- Covers the autopilot and radios of an amphibious drone. It must pass 433 and 900 MHz and let the status lights be seen.
- It closes on a flat base of 150 mm diameter. Datum: the base's top face and centre.
- The base has an O-ring groove between 126 and 130.2 mm diameter, and twelve M5 bolts on a 69 mm radius, the first at 15°.
- Contents: cables rise to 54 mm near the axis. A straight aerial on the base has its ends 51 mm from the axis.
- Outside pressure: 0.03 MPa, at 3 m of fresh water.
- Five are needed a year.

A near-hemisphere carries outside pressure almost without bending. With a 60.5 mm outside radius and a wall of 1 mm at its thinnest, the stress is 0.03 × 60.5 / (2 × 1) = 0.9 MPa. So thin a shell buckles before it is crushed: with a modulus of 3,000 MPa, and 15% of a perfect sphere's strength, 1 mm bears 0.15 × 1.2 × 3,000 × (1 / 60.5)² = 0.15 MPa, five times the load. Acrylic is clear to light and to both radio bands.

For five a year, a heated sheet drawn over one raised tool is enough; a mould would cost far more. The program draws an even 1.8 mm wall, which this process can't give: the dome has 1.8 times the area of the circle that it is drawn from, so a 1.8 mm sheet would end at 1.0 mm on average, and thinner in places. The sheet must be 3 mm thick, which leaves about 1.7 mm on average; a dome with less than 1 mm anywhere is rejected. The tool sets the inside, so the room for the contents stays as drawn. The flange is then faced on top to 1.8 mm, to suit the bolts' length, with a cutter of 2 mm corner radius, so that no sharp corner is cut at the wall's foot. It is trimmed to 150 mm and drilled with twelve 5.3 mm holes.

The inside is 57.2 mm high at the crown, above the 54 mm of cables, and about 58.7 mm in radius at the foot, clear of the aerial.

The wall meets the flange in a 2 mm outside radius, which is 3.8 mm inside. This avoids a sharp corner where the shell would crack. The inner curve ends at a radius of about 62.3 mm, so the O-ring, from 63 mm outward, meets flat sheet.

The part in build123d (millimetres):

```python
"""Dome."""

import math
from build123d import *

FLANGE_D, BOLT_R, BOLTS, BOLT_START, BOLT_HOLE = 150, 69, 12, 15, 5.3
DOME_R, DOME_T, DOME_SINK, DOME_BLEND = 60.5, 1.8, 1.5, 2


def polar(r, angle):
    return r * math.cos(math.radians(angle)), r * math.sin(math.radians(angle))


BOLT_ANGLES = [BOLT_START + k * 360 / BOLTS for k in range(BOLTS)]
DOME_BOLTS = [polar(BOLT_R, a) for a in BOLT_ANGLES]


def dome_section(inset):
    """The dome's solid outline, from the axis to the flange's edge; inset DOME_T gives the tool that it is formed over."""
    r, level = DOME_R - inset, DOME_T - inset
    with BuildSketch(Plane.XZ) as section:
        with Locations((0, -DOME_SINK)):
            Circle(r)
        Rectangle(FLANGE_D, 2 * FLANGE_D, align=(Align.MAX, Align.CENTER), mode=Mode.SUBTRACT)
        with Locations((0, level)):
            Rectangle(FLANGE_D, FLANGE_D, align=(Align.MIN, Align.MAX), mode=Mode.SUBTRACT)
            Rectangle(FLANGE_D / 2, 10, align=(Align.MIN, Align.MAX))
        fillet([v for v in section.vertices() if abs(v.Y - level) < 0.01 and 1 < v.X < DOME_R + 1], DOME_BLEND + inset)
    return section.sketch


with BuildPart() as dome:
    revolve(dome_section(0), Axis.Z)
    revolve(dome_section(DOME_T), Axis.Z, mode=Mode.SUBTRACT)
    with Locations(*DOME_BOLTS):
        Hole(BOLT_HOLE / 2)

result = dome.part
```
